Please draw the cover that closes the middle of the underside of a robot's base and carries its supply socket and protective earth. The base is open to Ø137 there; between the bosses, the gap round the cover may stay open.

Datum is the base's mounting face, z = 0, with z up. The cover hangs from four bosses there, by M3 screws on Ø111 at 0, 90, 180 and 270°. Four Ø13 posts stand on Ø132 at the same angles and hold the base 21 mm above its mount, so that gap is all the height there is below. The mount has a Ø50 hole in the middle for the plug.

The socket comes from below, in the centre: thread M20 × 1.5, 7 mm long, under a Ø28 flange. The earth terminal, 1.6 thick, goes inside under an M4 × 8 screw, 34 mm from the centre at 270°, with room for its wire. Someone may tug the lead with 50 N. Indoor use, 100 a year.

An earth point wants metal, and everything here except five small holes is round, so I turn it from 6061 and anodise it, with the earth screw's seat masked bare. That alone is not enough: anodising insulates, so with the flange coated the earth stops at the cover, and the base has no sure path to it. So the flange's top face, from Ø98 to Ø118, is masked bare too, and the M3 screws press it against the four bosses. I ask the base's designer to keep the whole faces of those bosses free of paint.

It is a shallow pot. A Ø118 flange, 2.5 thick, lies against the bosses and stays 0.5 mm clear of the posts. From it a Ø104 hub drops to 19 mm below the face, which leaves 2 mm over the mount. Inside, the Ø98 hollow is 12 mm deep, so terminal and screw head lie below the base's own space.

The floor is 7 mm thick because two threads live in it. The socket gets the full length of its M20 × 1.5, and the earth screw reaches 8 − 1.6 = 6.4 mm into its M4. The hub's wall is 3 mm, ample for a tug of 50 N. The M3 heads sit under the flange, just outside the hub.

The part in build123d (millimetres):

```python
"""Base cover."""

import math
from build123d import *

BASE_ANGLES = (0, 90, 180, 270)
SUPPLY_THREAD = 20
EARTH_R = 34
COVER_D = 118
COVER_T = 2.5
COVER_PCD = 111
HUB_D = 104
HUB_H = 19
HUB_FLOOR = 7
LEAD_IN = 0.5
CLEARANCE = {2: 2.4, 2.5: 2.9, 3: 3.4, 4: 4.5, 5: 5.5, 6: 6.6, 8: 9, 10: 11}
DOWN = (Align.CENTER, Align.CENTER, Align.MAX)


def polar(r, angle):
    return r * math.cos(math.radians(angle)), r * math.sin(math.radians(angle))


def circle_of(pcd, angles, z=0):
    return [Pos(*polar(pcd / 2, a), z) for a in angles]


def corners(profile):
    """(radius, z) of a turned profile, whose rows are (diameter, z) or (diameter, z, chamfer)."""
    points, out = [(row[0] / 2, row[1]) for row in profile], []
    for k, (here, row) in enumerate(zip(points, profile)):
        if len(row) == 2:
            out.append(here)
            continue
        for other in (points[k - 1], points[(k + 1) % len(points)]):
            part = row[2] / math.dist(here, other)
            out.append(tuple(a + (b - a) * part for a, b in zip(here, other)))
    return out


def section(profile):
    """The sketch of a turned profile, to revolve about z."""
    with BuildSketch(Plane.XZ) as sketch:
        with BuildLine():
            Polyline(*corners(profile), close=True)
        make_face()
    return sketch.sketch


def holes(places, d, depth):
    """Holes that go down each place's z."""
    with Locations(*places):
        Cylinder(d / 2, depth, align=DOWN, mode=Mode.SUBTRACT)


# The flange's top face is left bare of anodising, and earths the base through its bosses
COVER_PROFILE = [(SUPPLY_THREAD, -HUB_H), (HUB_D, -HUB_H, 2), (HUB_D, -COVER_T), (COVER_D, -COVER_T), (COVER_D, 0, LEAD_IN),
                 (HUB_D - 6, 0, LEAD_IN), (HUB_D - 6, HUB_FLOOR - HUB_H), (SUPPLY_THREAD, HUB_FLOOR - HUB_H)]
EARTH = Pos(0, -EARTH_R, HUB_FLOOR - HUB_H) * Rot(0, 0, 90)  # its seat is left bare of anodising

with BuildPart() as cover:
    revolve(section(COVER_PROFILE))
    holes(circle_of(COVER_PCD, BASE_ANGLES), CLEARANCE[3], COVER_T)
    holes([EARTH], 4, HUB_FLOOR)

result = cover.part
```
